This piece sits inside a robot wrist. It supports the fast input shaft of a strain wave gear and carries the plate that holds the motor.

All distances run forward from the front face of the gear's fixed ring. That ring is 110 mm across, with eight holes for M5 on a 100 mm circle; the screws go on into the part behind. The housing must centre on it.

The shaft's flange is 58 mm across and ends at 4, with M4 screw heads up to 8. Its bearings are 35 x 47 x 7. The first sits against the shaft's shoulder at 14; the second ends at 74, where a pulley's hub bears on it. The motor plate also seats at 74.

The belt pulls with 250 N at 95. The shaft turns at 1,500 rpm. The motor's case begins 78 mm from the axis. We build 120 a year.

Everything is round and shares one axis, so I turn it from 6061 bar. Its weight hangs on the arm, which favours aluminium.

The rear flange is 118 mm across and 15 thick. A 3 mm deep recess of 110.02 centres it on the gear ring. That leaves 19 mm to the motor.

Behind the bearings a 60 mm bore reaches to 10, clear of the shaft's flange by 1 mm all round and of the screw heads by 2 mm in length.

The two bearing seats are 46.98 for a press fit, with a 43 mm bore between them that forms both shoulders. The bearings' middles are 53 mm apart. The belt pulls 24.5 mm beyond the front one and loads it with 250 x 77.5 / 53 = 366 N.

The neck is 72 mm across. That leaves a 12.5 mm wall at the front end, enough for four M5 threads on a 59 mm circle for the motor plate.

The model, in build123d:

```python
"""Input housing. z runs forward, and the front face of the gear's fixed ring lies at z = 66."""

import math
from build123d import *

WAVE = dict(outside=110, cup=82, pcd=100, boss=(52, 30), boss_pcd=40, z=(22, 46, 66), generator=(50, 64), generator_pcd=48, ratio=50)  # size 32 set
INPUT_HOUSING, INPUT_HOUSING_BORE = ((118, 63, 78), (72, 78, 140)), ((110.02, 63, 66), (60, 66, 76), (46.98, 76, 87), (43, 87, 133), (46.98, 133, 140))
MOTOR_PLATE = (90, 140, 148)
MOTOR_PLATE_PCD = 59
PITCH = {3: 0.5, 4: 0.7, 5: 0.8, 6: 1, 8: 1.25, 10: 1.5, 12: 1.75, 16: 2, 20: 2.5}
CLEAR = {3: 3.4, 4: 4.5, 5: 5.5, 6: 6.6, 8: 9, 10: 11, 12: 13.5, 16: 17.5, 20: 22}
BREAK = 0.5  # lead-in chamfer on turned edges
UP = (0, 0, 1)
CUT = Mode.SUBTRACT
ON_TOP, HANGING = (Align.CENTER, Align.CENTER, Align.MIN), (Align.CENTER, Align.CENTER, Align.MAX)


def facing(way, points):
    """Seats for screws or holes, each with its z out of the face."""
    return [Plane(point, z_dir=way).location for point in points]


def on(z, points, way=UP):
    return facing(way, [(x, y, z) for x, y in points])


def polar(r, angle, centre=(0, 0)):
    return (centre[0] + r * math.cos(math.radians(angle)), centre[1] + r * math.sin(math.radians(angle)))


def circle_of(pcd, count, start=0, centre=(0, 0)):
    return [polar(pcd / 2, start + k * 360 / count, centre) for k in range(count)]


def span(ends):
    return ends[1] - ends[0]


def drill(seats, d, depth, skip=0, point=False):
    """Holes that begin skip under the seats; a blind one may end in the drill's point."""
    with Locations([seat * Pos(0, 0, -skip) for seat in seats]):
        Cylinder(d / 2, depth, align=HANGING, mode=CUT)
    if point:
        with Locations([seat * Pos(0, 0, -skip - depth) * Rot(180, 0, 0) for seat in seats]):
            Cone(d / 2, 0, d / 2 / math.tan(math.radians(59)), align=ON_TOP, mode=CUT)


def tap_drill(m, pitch=None):
    return math.floor((m - (pitch or PITCH[m])) * 10 + 0.51) / 10


def tap_blind(seats, m, depth, skip=0, pitch=None):
    """A thread of that depth, with two pitches of drilled hole under it."""
    drill(seats, m, depth, skip)
    drill(seats, tap_drill(m, pitch), depth + 2 * (pitch or PITCH[m]), skip, point=True)


def stepped(steps, side, edge=BREAK):
    """The (radius, z) line of an outside (side 1) or a bore (side -1), with its sharp edges chamfered."""
    line = []
    for k, (d, z0, z1) in enumerate(steps):
        r, ends = d / 2, []
        for other in (k - 1, k + 1):
            drop = side * (r - steps[other][0] / 2) if 0 <= other < len(steps) else math.inf
            ends.append(edge if drop >= 1.5 * edge else 0)
        line += [(r - side * ends[0], z0), (r, z0 + ends[0])] if ends[0] else [(r, z0)]
        line += [(r, z1 - ends[1]), (r - side * ends[1], z1)] if ends[1] else [(r, z1)]
    return line


def turned(outside, bore=(), edge=BREAK):
    """A body of revolution about z from its steps (diameter, from, to)."""
    inner = stepped(bore, -1, edge) if bore else [(0, outside[0][1]), (0, outside[-1][2])]
    with BuildSketch(Plane.XZ, mode=Mode.PRIVATE) as half:
        Polygon(*stepped(outside, 1, edge), *reversed(inner), align=None)
    revolve(half.sketch, Axis.Z)


SPLINE_SCREWS = on(INPUT_HOUSING[0][2], circle_of(WAVE["pcd"], 8, 22.5))
MOTOR_PLATE_SCREWS = on(MOTOR_PLATE[1] + 5.5, circle_of(MOTOR_PLATE_PCD, 4, 45))

with BuildPart() as housing:
    turned(INPUT_HOUSING, INPUT_HOUSING_BORE)
    drill(SPLINE_SCREWS, CLEAR[5], span(INPUT_HOUSING[0][1:]))
    tap_blind(MOTOR_PLATE_SCREWS, 5, 12, 5.5)

result = housing.part
```
